An air-driven swing clamp holds a turning platen still while an operator loads it, and this part carries the clamp's force from its piston rod to the platen's stop dog. Taking the centre of the cylinder's top as datum, the 12 mm rod stands 50 mm high when clamped and has an M6 thread in its end; the dog's upper face is 10 mm up and 65 mm to the side, where a bought M8 x 105 pressure screw with a lock nut bears on it. The rod rises 5 mm, swings 90 degrees and pulls down with up to 140 N, so the part must pass over the platen's edge without touching; twenty are needed a year.

The force acts 65 mm beside the rod, so 140 N tilts the joint with 9.1 N m. A thin lever under one screw would work loose. This arm therefore has a sleeve that reaches 46 mm down the rod with a 12.2 mm bore and takes the tilt as a couple. An M6 screw from above draws the arm onto the rod's end, and an M4 set screw in the sleeve's side keeps it from turning.

The lever lies high, from 50 to 72 mm above the cylinder, so its underside passes 45 mm above the dog's face as it swings. The adjustable pressure screw bridges that height through an M8 hole at 65 mm. At 20 x 22 mm the lever is far from its limit: 140 N x 51 mm / 1,613 mm³ = 4.4 MPa.

The part is milled from 6061 in side profile, 20 mm thick, with a 3.2 mm radius in the inner corner for the cutter, and anodised.

The part in build123d (millimetres):

```python
"""Clamp arm."""

import math
from collections import namedtuple
from build123d import *

WORK_Y = 570  # Y of the axis that the platen turns about
Metric = namedtuple("Metric", "pitch clearance counterbore head key")
METRIC = {3: Metric(0.5, 3.4, 6.5, 5.5, 2.5), 4: Metric(0.7, 4.5, 8, 7, 3), 5: Metric(0.8, 5.5, 10, 8.5, 4), 6: Metric(1, 6.6, 11, 10, 5),
          8: Metric(1.25, 9, 15, 13, 6), 10: Metric(1.5, 11, 18, 16, 8), 12: Metric(1.75, 13.5, 20, 18, 10)}
CAP = "ISO4762"
SUNK = "ISO10642"
GRUB = "ISO4026"
LEG_TOP = 928
DOG_Y = 395
CLAMP_X = -1005
CLAMP_REACH = 65
CLAMP_TOP = 1000
CLAMP_ARM = 22
UP = (0, 0, 1)
RIGHT = (1, 0, 0)
BACK = (0, 1, 0)
CUT = Mode.SUBTRACT
HANGING = (Align.CENTER, Align.CENTER, Align.MAX)
Screws = namedtuple("Screws", "kind d length seats grip sink")


def at(x=0, y=0, z=0, way=UP, along=None):
    """A place whose z axis points that way. If that is level, its y axis points up."""
    return Location(Plane((x, y, z), along or (RIGHT if way[2] else (-way[1], way[0], 0)), way))


def span(size):
    return sorted(size) if isinstance(size, tuple) else (-size / 2, size / 2)


def rod(d, length, mode=Mode.ADD, axis="Z", on=((0, 0),)):
    """A cylinder along that axis, through each of the points "on" (the two other coordinates)."""
    a, b = span(length)
    with Locations(*((*p[:"XYZ".index(axis)], (a + b) / 2, *p["XYZ".index(axis):]) for p in on)):
        Cylinder(d / 2, b - a, rotation={"X": (0, 90, 0), "Y": (90, 0, 0), "Z": (0, 0, 0)}[axis], mode=mode)


def screws(d, length, frames, points, grip, way=UP, kind=CAP, sink=0):
    """Like screws at these points of each frame, heads facing that way and sunk so deep. They clamp "grip" before the thread begins."""
    frames = frames if isinstance(frames, list) else [frames]
    return Screws(kind, d, length, [frame * at(*p, way) * Pos(0, 0, -sink) for frame in frames for p in points], grip - sink, sink)


def clear(place, *sets):
    """Clearance holes, counterbores and countersinks for these screws, in the part that stands at that place."""
    for s in sets:
        with Locations(*(place.inverse() * seat for seat in s.seats)):
            rod(METRIC[s.d].clearance, (-s.grip, 0), CUT)
            if s.sink:
                rod(METRIC[s.d].counterbore, (0, s.sink), CUT)
            if s.kind == SUNK:
                Cone(s.d / 2, 1.12 * s.d, 0.62 * s.d, align=HANGING, mode=CUT)


def tap(place, *sets, through=0):
    """Tapped holes for these screws: through a wall so thick, or blind with the drill's run-out."""
    for s in sets:
        pitch = METRIC[s.d].pitch
        end = s.grip + through if through else math.ceil(s.length + 1.5 * pitch)
        with Locations(*(place.inverse() * seat for seat in s.seats)):
            rod(s.d, (-end, -s.grip), CUT)
            if not through:
                floor = math.ceil(end + 2 * pitch)
                rod(s.d - pitch, (-floor, -end), CUT)
                with Locations((0, 0, -floor)):
                    Cone(0, (s.d - pitch) / 2, 0.3 * (s.d - pitch), align=HANGING, mode=CUT)


CLAMP_AT = Pos(CLAMP_X, WORK_Y - DOG_Y, LEG_TOP)
ARM_SCREW = screws(6, 35, CLAMP_AT, [(0, 0, CLAMP_TOP - LEG_TOP)], CLAMP_ARM)
ARM_SET_SCREW = screws(4, 4, CLAMP_AT, [(0, 10, 26)], 0, BACK, GRUB)

top, foot = CLAMP_TOP - LEG_TOP, 4
with BuildPart() as arm:
    with BuildSketch(Plane.XZ) as side:
        Polygon((-10, foot), (14, foot), (14, top - CLAMP_ARM), (CLAMP_REACH + 10, top - CLAMP_ARM), (CLAMP_REACH + 10, top), (-10, top), align=None)
        fillet(side.vertices().sort_by_distance((14, top - CLAMP_ARM))[0], 3.2)
    extrude(amount=10, both=True)
    rod(12.2, (foot, top - CLAMP_ARM), CUT)
    rod(8, (top - CLAMP_ARM, top), CUT, on=[(CLAMP_REACH, 0)])
    clear(CLAMP_AT, ARM_SCREW)
    tap(CLAMP_AT, ARM_SET_SCREW, through=10)

result = arm.part
```
